This floor carries the inside of a rack-mounted RF matching box, 448 mm wide and 420 mm between front and rear panels, and returns up to 31.6 A at 13.56 MHz to rear jacks at x = -77 and 0. With x right of centre and y behind the front panel, in mm, M5 posts stand at (80, 129), (124, 129), (-37, 307), (102, 282), (-77, 390), (0, 390) and (165, 282), M5 spark-gap studs at (126, 282) and (-24, 390), an M4 earth bracket at x = -68, -55, -19, -6 and y = 129, an M4 coil support at x = 22.5, 82.5, 142.5 and y = 352, and an M3 power supply at (-165, 190.5) and (-165, 229.5). M4 studs pressed into the floor hold the supply's earth lead at (-156, 310) and cable clips at (-186.5, 310), (-65, 14.5), (-65, 41.5) and (74, 22.5). Both panels, two side walls, a divider and a partition join it, brackets fill the front corners beyond x = ±192, the other parts weigh 9.8 kg of 12 kg allowed, and 200 are made yearly.

One sheet serves as both base and RF return, so the current meets no joint within the floor. Seven M3 screws join it to the rear panel. Two sit 20 mm either side of the output jack and one 13 mm beside the input jack, which keeps the return path short.

The sheet is 2 mm aluminium, laser cut and folded, with a conductive conversion coat. Steel would weigh about 3.1 kg and bring the box to 12.9 kg.

Lips at front and rear rise 16 mm above the floor and take clinch nuts, so both panels screw on from outside. The nuts sit 9 mm up, in the middle of the flat above the 2 mm bend. The lips are 382 mm wide and clear the corner brackets by 1 mm at each end.

Walls, divider and partition are screwed on from below through 3.4 mm holes. Four further 4.5 mm holes, on 330 x 360 mm, take bench feet.

The part in OpenSCAD (millimetres):

```openscad
// Floor.

$fn = 96;
eps = 0.01;

PANEL_H = 150;
PANEL_T = 4;
MID = PANEL_H / 2;
C1_X = -37;
C2_X = 102;
PANEL_SCREW_X = [-165, -90, 90, 165];
PANEL_SCREW_Z = 14;
T = 2;  // sheet, and its inside bend radius
BEND = 2 * T;
BODY_W = 448;
DEPTH = 420;
WALL_H = 140;
FLOOR_Z = MID - WALL_H / 2;
ROW_X = [-165, -55, 55, 165];
EDGE_X = 215;  // screws into the side walls
EDGE_Y = [45, 155, 265, 375];
INSET = 12;
FRONT_FLANGE = 32;
FLOOR_LIP = 16;
FOOT_GRID = [330, 360];  // holes for bench feet
DIVIDER_Y = 78;  // walls of the RF bay
PARTITION_X = -105;
CLEAR_3 = 3.4;
CLEAR_4 = 4.5;
CLEAR_5 = 5.5;
CLINCH_HOLE_3 = 4.2;
CLINCH_HOLE_4 = 5.4;
CAP_Y = DIVIDER_Y + 69;
C1_L = 140;
C2_L = 115;
POST_BACK = 20;
FOOT_Y = 18;
SERIES_FOOT_X = [-22, 22];
EARTH_FOOT_X = [-31, -18, 18, 31];
RETURN_X = [-90, -20, 20];  // the floor is the RF return: more screws join it to the rear panel under the jacks
COIL_Y = 352;
C1_POST_Y = CAP_Y + C1_L + POST_BACK;
C2_POST_Y = CAP_Y + C2_L + POST_BACK;
JACK_POST_Y = 390;
COIL_TURNS = 11;
COIL_PITCH = 15;
INPUT_COIL_TURNS = 4;
INPUT_COIL_PITCH = 10;
INPUT_X = C1_X - INPUT_COIL_TURNS * INPUT_COIL_PITCH;
OUTPUT_X = 0;
COIL_X = OUTPUT_X + COIL_TURNS * COIL_PITCH;
GAP_REACH = 24;
SUPPLY_SCREWS = 39;
WIRE_CLIP_D = 3;
MAINS_CLIP_D = 5;
CLIP_REACH = 8;
MAINS_Y = 310;
SENSOR_CLIP_X = -65;
SENSOR_LANES = [24, 32];

EARTH_BOLTS = [for (x = EARTH_FOOT_X) [C1_X + x, CAP_Y - FOOT_Y]];
POSTS = [
    for (x = SERIES_FOOT_X) [C2_X + x, CAP_Y - FOOT_Y],
    [C1_X, C1_POST_Y],
    [C2_X, C2_POST_Y],
    [INPUT_X, JACK_POST_Y],
    [OUTPUT_X, JACK_POST_Y],
    [COIL_X, C2_POST_Y]
];
GAP_STUDS = [[C2_X + GAP_REACH, C2_POST_Y], [OUTPUT_X - GAP_REACH, JACK_POST_Y]];
COMB_SCREWS = [for (i = [-1:1]) [(COIL_X + OUTPUT_X) / 2 + i * 4 * COIL_PITCH, COIL_Y]];
SUPPLY_EARTH_AT = [-156, MAINS_Y];
SUPPLY_AT = [-165, 210];
WIRE_STUD = WIRE_CLIP_D / 2 + CLIP_REACH;
MAINS_STUD = MAINS_CLIP_D / 2 + CLIP_REACH;
CLIP_STUDS = [
    [-176 - MAINS_STUD, MAINS_Y],                              // mains clip
    [SENSOR_CLIP_X, SENSOR_LANES[0] - WIRE_STUD],              // sensor clip 1
    [SENSOR_CLIP_X, SENSOR_LANES[1] + WIRE_STUD],              // sensor clip 2
    [SENSOR_CLIP_X + C2_X - C1_X, SENSOR_LANES[1] - WIRE_STUD] // drive clip
];
DIVIDER_SCREWS = [for (x = [-190, -70, 70, 190]) [x, DIVIDER_Y + T - INSET]];
PARTITION_SCREWS = [for (y = [110, 240, 370]) [PARTITION_X + T - INSET, y]];
SIDE_SCREWS = [for (s = [-1, 1], y = EDGE_Y) [s * EDGE_X, y]];

// Holes down through the sheet.
module holes(places, d) {
    for (p = places)
        translate([p[0], p[1], 0])
            cylinder(d = d, h = 2 * PANEL_T, center = true);
}

// Holes through the upright lip at y.
module lip_holes(xs, y, d) {
    for (x = xs)
        translate([x, y, PANEL_SCREW_Z - FLOOR_Z])
            rotate([90, 0, 0])
                cylinder(d = d, h = 2 * PANEL_T, center = true);
}

// Upright channel section with bottom corners of radius r.
module channel(r, top) {
    hull()
        for (y = [BEND, DEPTH - BEND])
            translate([y, BEND - T]) {
                circle(r);
                translate([-r, 0])
                    square([2 * r, top - (BEND - T)]);
            }
}

// Sheet folded square, with an inside radius of one thickness.
module folded(width) {
    rotate([90, 0, 90])
        linear_extrude(width, center = true)
            difference() {
                channel(BEND, FLOOR_LIP);
                channel(BEND - T, FLOOR_LIP + eps);
            }
}

difference() {
    union() {
        translate([-BODY_W / 2, BEND, -T])
            cube([BODY_W, DEPTH - 2 * BEND, T]);
        folded(BODY_W - 2 * (FRONT_FLANGE + 1));
    }
    holes(concat(DIVIDER_SCREWS, PARTITION_SCREWS, SIDE_SCREWS), CLEAR_3);
    lip_holes(concat(ROW_X, RETURN_X), DEPTH, CLINCH_HOLE_3);
    lip_holes(PANEL_SCREW_X, 0, CLINCH_HOLE_4);
    holes(POSTS, CLEAR_5);
    holes([for (s = [-1, 1]) SUPPLY_AT + [0, s * SUPPLY_SCREWS / 2]], CLEAR_3);
    holes([SUPPLY_EARTH_AT], 4);
    holes(CLIP_STUDS, 4);
    holes(GAP_STUDS, 5);
    holes(concat(EARTH_BOLTS, COMB_SCREWS), CLEAR_4);
    holes([for (i = [-1, 1], j = [-1, 1])
        [i * FOOT_GRID[0] / 2, DEPTH / 2 + j * FOOT_GRID[1] / 2]], CLEAR_4);
}
```
